Two wrist motors turn together at the rear of a robot's elbow, through ±210°. Their cables cross from the fixed housing to them in a loop, and this part is what the loop rolls on.

From the mounting face on the turning motor plate, going rearward:
- M4 threads on Ø114, at 72°, 108°, 252° and 288° from the line through both motors.
- The motors, with their sockets, fill a Ø133 envelope and reach 176 mm back.
- A fixed shell surrounds everything: Ø228 inside, closed 198 mm back.
- The cable bundle is up to 16 mm thick. It must be tied to the drum near the rear and then led inwards to the motor sockets.
- The only load is the bundle's own weight and drag. Its covering must not chafe.
- Make 200 a year.

The drum has to pass round the motors and still leave the loop its channel. I make it a tube, Ø146 outside and 138 inside: 2.5 mm clear of the motors, with 41 mm left to the shell for a 16 mm bundle.

It is 194 mm long, so it covers the motors and stops 4 mm short of the shell's end. Four lugs, 4 mm thick, reach inwards to the M4 threads. An eye with a Ø4 hole stands on the outside, 183 mm back, for the cable tie. A notch 74 mm wide in the rear rim lets the bundle turn in to the sockets.

Lugs, eye and notch come with the tube in one A356 sand casting, with a 4 mm wall. The load is too small to ask for more. Only the front face and the holes are machined. A smooth coat of paint protects the cables on the tube, but it doesn't blunt an edge: with square ones, the bundle would chafe where it is tied down on the eye and where it turns in through the notch. So the notch's edges are rounded to 1.5 mm, inside and outside, and the rim of the eye's top to 1 mm. The eye's rim is cast so; the notch's edges are rounded by hand before painting, as the core's flash has to be dressed off there anyway.

The part in build123d (millimetres):

```python
"""Cable drum. Turns with the wrist motors about z, the robot's axis A4; the A4 loop of the harness rolls on it.
The mounting face lies at z = -94, and the rear is toward -z."""

import math
from functools import cache
from typing import NamedTuple
from build123d import *

O, X, Y, Z = Vector(0, 0, 0), Vector(1, 0, 0), Vector(0, 1, 0), Vector(0, 0, 1)
DRAFT, STOCK = 1.2, 3  # on sand castings
COARSE = {3: 0.5, 4: 0.7, 5: 0.8, 6: 1, 8: 1.25, 10: 1.5, 12: 1.75, 16: 2}
CLEAR = {3: 3.4, 4: 4.5, 5: 5.5, 6: 6.6, 8: 9, 10: 11, 12: 13.5, 16: 17}


def seat(at, way):
    """The plane through a point that faces the given way."""
    return Plane(at, x_dir=(Y if abs(way.X) > 0.9 else X).project_to_plane(Plane(O, z_dir=way)), z_dir=way)


def put(at, way, turn=0):
    return seat(at, way).location * Rot(0, 0, turn)


def ring(at, way, pcd, angles, start=0):
    """Points on a bolt circle: so many evenly spaced, or at the listed angles."""
    angles = [360 * k / angles for k in range(angles)] if isinstance(angles, int) else angles
    return [seat(at, way).from_local_coords(polar(pcd / 2, start + a)) for a in angles]


def oblong(u0, u1, v0, v1, r=0):
    return [(u0, v0, r), (u1, v0, r), (u1, v1, r), (u0, v1, r)]


def mirrored(half):
    return half + [(-p[0], *p[1:]) for p in half[::-1] if p[0]]


def bevelled(corners):
    """Corners are (u, v), (u, v, radius) or (u, v, -chamfer); this works the chamfers out."""
    out = []
    for before, p, after in zip([corners[-1], *corners], corners, [*corners[1:], corners[0]]):
        if len(p) > 2 and p[2] < 0:
            out += [tuple(p[i] - (q[i] - p[i]) * p[2] / math.dist(p[:2], q[:2]) for i in (0, 1)) for q in (before, after)]
        else:
            out.append(p)
    return out


def outline(corners, plane=Plane.XY):
    corners = bevelled(corners)
    if sum(p[0] * q[1] - p[1] * q[0] for p, q in zip(corners, corners[1:] + corners[:1])) < 0:
        corners.reverse()
    with BuildSketch(plane) as sketch:
        Polygon(*[p[:2] for p in corners], align=None)
        for p in corners:
            if len(p) > 2 and p[2]:
                fillet(sketch.vertices().sort_by_distance((p[0], p[1], 0))[0], p[2])
    return sketch.sketch


def prism(corners, plane, start, end, taper=0, mode=Mode.ADD):
    face = outline(corners, plane.offset(start)).face()
    extrude(face if end > start else -face, abs(end - start), taper=taper, mode=mode)


def rods(points, way, d, length, mode=Mode.ADD):
    add([Solid.make_cylinder(d / 2, length, seat(p, way)) for p in points], mode=mode)


def roof(at, way):
    """Trims what lies beyond a ridge in the parting plane y = 0, so that an end face has draft in both halves."""
    drop = 400 * math.tan(math.radians(DRAFT))
    prism(mirrored([(0, 0), (400, -drop), (400, 200)]), Plane(at, Y, Y.cross(way)), -500, 500, mode=Mode.SUBTRACT)


class Facing(NamedTuple):
    """A milled face, round (size is a diameter) or oblong; inner is left uncut, as a hole or a spigot."""
    at: Vector
    way: Vector
    size: float | tuple
    inner: float = 0
    stock: float = STOCK
    cutter: float = 18

    def waste(self):
        with BuildSketch(seat(self.at, self.way)) as face:
            if isinstance(self.size, tuple):
                RectangleRounded(*self.size, self.cutter / 2)
            else:
                Circle(self.size / 2)
            if self.inner:
                Circle(self.inner / 2, mode=Mode.SUBTRACT)
        return [Solid.extrude(face.sketch.face(), self.way * (self.stock + 1))]


class Holes(NamedTuple):
    """Holes from a face: through, blind, tap, ream, or flat (a flat floor: spot faces and counterbores); sink is a countersink's diameter."""
    at: list
    way: Vector
    d: float
    depth: float
    kind: str = "through"
    pitch: float = 0
    sink: float = 0

    def waste(self):
        r = self.d / 2
        mouth = [(r, 0, r - self.sink / 2), (self.sink / 2, 0, 0)] if self.sink else [(r, 0, 0)]
        hole = Solid.revolve(Face(Wire.make_polygon([O, (0, 0, -self.depth), (r, 0, -self.depth), *mouth])), 360, Axis.Z)
        return [put(p, self.way) * hole for p in self.at]

    def then(self, d, depth, kind="through"):
        """The holes that go on from the floor of these."""
        return Holes([p - self.way * self.depth for p in self.at], self.way, d, depth, kind)

    def places(self, frame, lift=0):
        return [frame * put(p + self.way * lift, self.way) for p in self.at]

    def backs(self, frame):
        """The places of nuts behind these holes."""
        return [frame * put(p - self.way * self.depth, -self.way) for p in self.at]

    def threads(self, male=False):
        return [{"male": male, "d": self.d, "pitch": self.pitch or COARSE[self.d], "from": p, "to": p - self.way * self.depth} for p in self.at]


def machine(features):
    if features:
        add([solid for feature in features for solid in feature.waste()], mode=Mode.SUBTRACT)


ELBOW_BACK = X * -80
PINION_Y = 50
SPUR_MODULE, SPUR_TEETH = 1.5, 19
SHAFT_R = 30.5  # the two drive shafts stand this far from A4
SHAFT_ANGLE = math.degrees(math.acos((SHAFT_R**2 + PINION_Y**2 - (SPUR_MODULE * SPUR_TEETH) ** 2) / (2 * SHAFT_R * PINION_Y)))


def about_a4(x, pcd, angles):
    """A bolt circle that turns with A4; angles count from the first drive shaft."""
    return ring(X * x, X, pcd, angles, SHAFT_ANGLE)


GEARBOX_X = ELBOW_BACK.X - 14
COVER_BACK = -298


def local(points):
    """Points of the elbow in the coordinates of a piece that lies along the forearm."""
    return [Vector(p.Y, p.Z, p.X) for p in points]


POST_ANGLE = 90
REEL_TAPS = Holes(local(about_a4(GEARBOX_X, 114, (72, 108, 252, 288))), -Z, 4, 9, "tap")
REEL_R, REEL_WALL, REEL_BACK, REEL_TIE_X, REEL_LUG_T = 73, 4, COVER_BACK + 10, -277, 4
REEL_CUTS = [Facing(Z * GEARBOX_X, Z, 2 * REEL_R + 16, 98, STOCK + 1), Holes(REEL_TAPS.at, Z, CLEAR[4], REEL_LUG_T)]
REEL_TIE_HOLE = Holes([Vector(0, REEL_R + 3, REEL_TIE_X - 8)], -Z, 4, 16)


@cache
def cable_drum_skin():
    with BuildPart() as skin:
        rods([Z * (REEL_BACK - 5)], Z, 2 * REEL_R, 220)
        roof(Z * REEL_BACK, -Z)
        roof(Z * (GEARBOX_X + STOCK + 1), Z)
        prism(oblong(-6, 6, REEL_TIE_X - 8, REEL_TIE_X + 8, 3), Plane.XZ, 2 - REEL_R, -REEL_R - 7.5, 5)  # eye for the harness's tie
        fillet(skin.faces().sort_by(Axis.Y)[-1].edges(), 1)  # the rim of its top, on which the harness lies
    return skin.part


@cache
def cable_drum_core():
    with BuildPart() as notch:
        add(cable_drum_skin())
        prism(mirrored([(37, -1), (36, 24, 8)]), Plane(Z * REEL_BACK, Vector(*polar(1, POST_ANGLE + 142)), Vector(*polar(1, POST_ANGLE + 52))), 55, 80, mode=Mode.INTERSECT)
    with BuildPart() as core:
        rods([Z * (REEL_BACK - 40)], Z, 2 * (REEL_R - REEL_WALL), 290)
        roof(Z * (REEL_BACK - 35), -Z)
        roof(Z * (GEARBOX_X + 40), Z)
        add(notch.part)
        for p in REEL_TAPS.at:
            prism([(52, -7), (REEL_R, -14), (REEL_R, 14), (52, 7)], Plane(O, Vector(p.X, p.Y), Z), GEARBOX_X - REEL_LUG_T, GEARBOX_X + 2, mode=Mode.SUBTRACT)
    return core.part


skin = cable_drum_skin()
core = cable_drum_core()
features = [*REEL_CUTS, REEL_TIE_HOLE]

with BuildPart() as casting:
    add(skin)
    add(core, mode=Mode.SUBTRACT)
    notch_edges = [e for e in casting.edges() if e.geom_type != GeomType.LINE and e.center().X < -10 and REEL_BACK + 2 < e.center().Z < REEL_BACK + 25]
    fillet(notch_edges, 1.5)  # inside and outside, where the harness turns in
    machine(features)

result = casting.part
```
